Each powered door of a delivery robot turns on an upright shaft, driven from below through a slip clutch. Heights are from the hinge's middle.

- Two plain bushes, 6 mm bore, in 3 mm ears whose inner faces are at ±51.3.
- Two door arms, hubs 20 high centred at ±40, fixed by 2 mm cross pins.
- Clutch: 6 mm socket from -66 down to its floor at -78, with a 2 mm cross pin at -71. The door needs about 6° of free swing here, so that a sprung ejector can push it ajar without turning the gears.
- A 5 mm E-clip, 0.7 thick, rests over the upper ear, at 54.7.
- The shaft must hang at the right height and angle while the pins are driven.
- Torque 1.5 N m at most; swing 110°; dry, indoors, no grease.
- 8,000 a year.

Plastic bushes without grease want a smooth shaft that won't rust, so I use 303 stainless, turned and then ground to 5.96 mm. It runs from -78, the clutch's floor, to 62, which leaves room above the clip for a flat 4 mm long. The clip sets the height and the flat sets the angle, square to the cross holes, while the pins go in.

The arm holes are 2 mm, tight on their pins. The clutch hole is 2.3 mm: 0.3 mm of slack across a 6 mm shaft gives the 6° of free swing.

That hole is also the weakest section under torque. Its modulus is about 28 mm³, so 1,500 N mm makes 54 MPa of nominal shear, which 303 bears well. The clip's groove, 5 mm across, lies above both arms and carries no torque. Both ends have 0.5 mm chamfers to lead into bushes and clutch.

The model, in CadQuery:

```python
"""Door shaft. It hangs on its clip, and is turned by its flat, while the pins go in."""

import cadquery as cq

PLATE_T = 3
HINGE_ARM_Z = 40
HINGE_ARM_H = 20
SHAFT_D = 6
SHAFT_PLAY = 0.04
SHAFT_ENDS = (-78, 62)
PIN_D = 2
SHAFT_FLAT = 0.45
SHAFT_FLAT_L = 4
SHAFT_GROOVE = 5
E_CLIP_T = 0.7
EAR_Z = HINGE_ARM_Z + HINGE_ARM_H / 2 + 1.3  # bush flange and end play
E_CLIP_Z = EAR_Z + PLATE_T + 0.4
CLUTCH_PIN_Z = -71
CLUTCH_PIN_HOLE = 2.3

SHAFT_HOLES = [(HINGE_ARM_Z, PIN_D), (-HINGE_ARM_Z, PIN_D), (CLUTCH_PIN_Z, CLUTCH_PIN_HOLE)]

r = (SHAFT_D - SHAFT_PLAY) / 2
shaft = (
    cq.Workplane("XY", origin=(0, 0, SHAFT_ENDS[0]))
    .circle(r)
    .extrude(SHAFT_ENDS[1] - SHAFT_ENDS[0])
    .edges("%CIRCLE")
    .chamfer(0.5)
)

groove = (
    cq.Workplane("XY", origin=(0, 0, E_CLIP_Z))
    .circle(SHAFT_D)
    .circle(SHAFT_GROOVE / 2)
    .extrude(E_CLIP_T + 0.05)
)
flat = cq.Workplane("XY", origin=(r - SHAFT_FLAT, 0, SHAFT_ENDS[1] - SHAFT_FLAT_L)).box(
    SHAFT_D, 2 * SHAFT_D, 2 * SHAFT_FLAT_L, centered=(False, True, False)
)
shaft = shaft.cut(groove).cut(flat)

for z, d in SHAFT_HOLES:
    shaft = shaft.cut(cq.Workplane("YZ", origin=(0, 0, z)).circle(d / 2).extrude(SHAFT_D, both=True))

result = shaft
```
